- Job: lid of a pool robot's sealed motor tub. It also carries pump, intake and control board.
- Datum: pump axis, x right, y rearward; heights from the tub's rim.
- Tub: outside from x -51 to 135.4 and y -58 to 49, wall 3, sealing cord in its rim. Screw pilots at x -32, 18, 68, 118 with y -65.5 and 56.5; at x -58.5 and 142.9 with y -52.5 and 8.5.
- Pump flange, pressed up from below: four holes on a 74 circle at 45°, O-ring 54 × 2.5. Water must reach its middle.
- Pump duct: underside at 25, four holes on an 85 circle, on the axes. A 12 mm finger must not pass below it.
- Power socket, angled plug above: M16 thread at (72, 28).
- Supply cable, 8 thick: its slack comes in low over the plate from the right, and rises at (110, 28).
- Board: underneath, centre (88, -18), holes at ±35.5 and ±24.5, 10 below the rim.
- Water at 2.5 m (24.5 kPa) above, dry below.
- 20,000 a year.

Depth loads the flat right half most. Ribs 26 mm apart and 7 high stiffen its 3 mm plate, but two stop short to leave room round the socket and cable. The weakest strip is at the socket's hole: 0.0245 × 26 × 21 × 86 / 2 = 575 N mm on 9.8 mm of plate left, or 39 MPa. Glass-filled PBT bears that and creeps little. It is moulded in one piece, parted at the plate's edge.

A lip under the plate locates it in the tub. A 48 mm hole lets water cool the pump flange, inside its O-ring.

Four bosses, 22 high, carry the duct, and leave the water free to enter all round. They are cored from below, against sink marks. Sixteen pins stand between them on the same circle. The widest gap, at their tips, is 10.5 mm, which stops the finger. Four 10 mm posts hold the board.

CAD program (build123d, mm):

```python
"""Motor cover. The pump's axis stands at x = -30, y = 102, and the tub's rim lies at z = 208."""

import math
from build123d import *

WALL = 3
THIN = 2.5
DRAFT = 1
CORNER_R, RIB_R = 1.5, 0.8  # inside corners between walls, and at the roots of ribs and bosses
PILOT = 3.1
CLEAR = 4.3
BOSS_D = 8.8
PILOT_DEPTH = 11.5
SMALL_PILOT = 2.3
SMALL_BOSS_D = 6.4
CABLE_AT = (80, 130)
PUMP_AT = (-30, 102)
DUCT_Z = 233
DUCT_PCD = 85
GUARD_PINS = 5
TUB_X = (-81, 105.4)
TUB_Y = (44, 151)
TUB_R = 10
TUB_TOP = 208
TUB_FLANGE = 5.2
COVER_END = 13
TUB_END_SCREWS = (49.5, 110.5)  # y of the screws at the tub's left and right ends
TUB_SCREWS = [*((x, y) for x in (-62, -12, 38, 88) for y in (TUB_Y[0] - 7.5, TUB_Y[1] + 7.5)), *((x, y) for x in (TUB_X[0] - 7.5, TUB_X[1] + 7.5) for y in TUB_END_SCREWS)]
FLANGE_PCD = 74
FLANGE_RING = (54, 2.5)
PANEL_AT = (42, 130)
PANEL_THREAD = 16
BOARD_AT = (58, 84)
BOARD_SIZE = (80, 58)
BOARD_POST = 10
BOARD_HOLES = [(sx * (BOARD_SIZE[0] / 2 - 4.5), sy * (BOARD_SIZE[1] / 2 - 4.5)) for sx in (1, -1) for sy in (1, -1)]
UP = (0, 0, 1)


def tan(degrees):
    return math.tan(math.radians(degrees))


def cos(degrees):
    return math.cos(math.radians(degrees))


def sin(degrees):
    return math.sin(math.radians(degrees))


def polar(r, degrees):
    return r * cos(degrees), r * sin(degrees)


def round_about(at, d, count, start=0):
    return [(at[0] + x, at[1] + y) for x, y in (polar(d / 2, start + 360 * k / count) for k in range(count))]


def facing_up(edges):
    face = Face(Wire(edges))
    return face if face.normal_at().Z > 0 else -face


def contour(*corners):
    """A sketch through corners (x, y), or (x, y, radius) where they are rounded."""
    points, stops = [Vector(c[:2]) for c in corners], []
    for k, c in enumerate(corners):
        p = points[k]
        a, b = (points[k - 1] - p).normalized(), (points[(k + 1) % len(points)] - p).normalized()
        r, half = c[2] if len(c) > 2 else 0, a.get_angle(b) / 2
        stops.append((p + a * (r / tan(half)), p + (a + b).normalized() * (r / sin(half) - r), p + b * (r / tan(half))) if r else (p,))
    edges = []
    for stop, following in zip(stops, stops[1:] + stops[:1]):
        if len(stop) == 3:
            edges.append(Edge.make_three_point_arc(*stop))
        edges.append(Edge.make_line(stop[-1], following[0]))
    return facing_up(edges)


def patch(x0, x1, y0, y1, r=0, inset=0):
    x0, x1, y0, y1 = min(x0, x1) + inset, max(x0, x1) - inset, min(y0, y1) + inset, max(y0, y1) - inset
    return contour(*((x, y, r and r - inset) for x, y in ((x0, y0), (x1, y0), (x1, y1), (x0, y1))))


def disc(d, at=(0, 0)):
    return Face(Wire.make_circle(d / 2, Plane((*at, 0))))


def peg(d, base, tip, draft=DRAFT):
    """A boss or core pin, d across at its base, that narrows toward its tip."""
    way = Vector(tip) - Vector(base)
    return Solid.make_cone(d / 2, d / 2 - way.length * tan(draft), way.length, Plane(base, z_dir=way))


def round_peg(d, base, tip, r, draft=DRAFT):
    """A core whose tip is rounded, so that it leaves no notch."""
    core = peg(d, base, tip, draft)
    return core.fillet(r, core.edges().filter_by(GeomType.CIRCLE).sort_by_distance(tip)[:1])


def rod(d, start, end):
    way = Vector(end) - Vector(start)
    return Solid.make_cylinder(d / 2, way.length, Plane(start, z_dir=way))


def pilot(mouth, way, depth=PILOT_DEPTH, d=PILOT):
    """The hole in which a screw forms its thread."""
    return peg(d + depth * tan(0.6), Vector(mouth) - Vector(way) * 0.01, Vector(mouth) + Vector(way) * depth, 0.6)


def pad(x0, x1, y0, y1, z0, z1, r=0, draft=DRAFT):
    """A rib, pad or pocket that narrows from z0 toward z1."""
    sections = [Pos(Z=z) * patch(x0, x1, y0, y1, r, abs(z - z0) * tan(draft)) for z in (z0, z1)]
    return Solid.make_loft([s.outer_wire() for s in sections], ruled=True)


COVER_TOP = TUB_TOP + WALL
FLANGE_HOLES = round_about((0, 0), FLANGE_PCD, 4, 45)
DUCT_HOLES = round_about((0, 0), DUCT_PCD, 4)


def tub_outline(inset=0):
    return patch(*TUB_X, *TUB_Y, TUB_R, inset)


def board_posts():
    return [(BOARD_AT[0] + x, BOARD_AT[1] + y) for x, y in BOARD_HOLES]


around = lambda holes: [(PUMP_AT[0] + x, PUMP_AT[1] + y) for x, y in holes]
with BuildPart() as cover:
    ends = patch(TUB_X[0] - COVER_END, TUB_X[1] + COVER_END, TUB_END_SCREWS[0] - 5.5, TUB_END_SCREWS[1] + 5.5, 5)
    extrude(Pos(Z=TUB_TOP) * tub_outline(-TUB_FLANGE).fuse(ends, *(disc(BOSS_D + 1.4, (x, y)) for x, y in TUB_SCREWS if y not in TUB_END_SCREWS)), WALL, dir=UP)
    extrude(Pos(Z=TUB_TOP - 2.5) * Face(tub_outline(WALL + 0.3).outer_wire(), [tub_outline(WALL + 2.1).outer_wire()]), 3)  # lip that locates it
    bosses = [peg(BOSS_D, (x, y, COVER_TOP - 1), (x, y, COVER_TOP + 10.5)) for x, y in around(FLANGE_HOLES)]
    add(bosses + [peg(BOSS_D + 0.8, (x, y, COVER_TOP - 1), (x, y, DUCT_Z)) for x, y in around(DUCT_HOLES)])
    fillet(cover.edges(Select.NEW), CORNER_R)
    add([peg(3.6, (x, y, COVER_TOP - 1), (x, y, DUCT_Z - 0.5)) for k, (x, y) in enumerate(round_about(PUMP_AT, DUCT_PCD, 4 * GUARD_PINS)) if k % GUARD_PINS])  # keep fingers from the impeller
    add([peg(SMALL_BOSS_D, (x, y, TUB_TOP + 1), (x, y, TUB_TOP - BOARD_POST)) for x, y in board_posts()])
    add([pad(x - 1, x + 1, TUB_Y[0], y1, COVER_TOP - 1, COVER_TOP + 7) for x, y1 in ((26, TUB_Y[1]), (52, PANEL_AT[1] - 16), (78, CABLE_AT[1] - 22))])
    fillet(cover.edges(Select.NEW), RIB_R)
    add([pilot((x, y, TUB_TOP), UP, 11) for x, y in around(FLANGE_HOLES)] + [pilot((x, y, DUCT_Z), (0, 0, -1)) for x, y in around(DUCT_HOLES)], mode=Mode.SUBTRACT)
    add([round_peg(4.5, (x, y, TUB_TOP - 3), (x, y, DUCT_Z - PILOT_DEPTH - THIN), CORNER_R) for x, y in around(DUCT_HOLES)], mode=Mode.SUBTRACT)
    add([pilot((x, y, TUB_TOP - BOARD_POST), UP, 10.5, SMALL_PILOT) for x, y in board_posts()], mode=Mode.SUBTRACT)
    holes = [(PUMP_AT, FLANGE_RING[0] - 6), (PANEL_AT, PANEL_THREAD + 0.2), *((at, CLEAR) for at in TUB_SCREWS)]
    add([rod(d, (*at, TUB_TOP - 1), (*at, COVER_TOP + 1)) for at, d in holes], mode=Mode.SUBTRACT)

result = cover.part
```
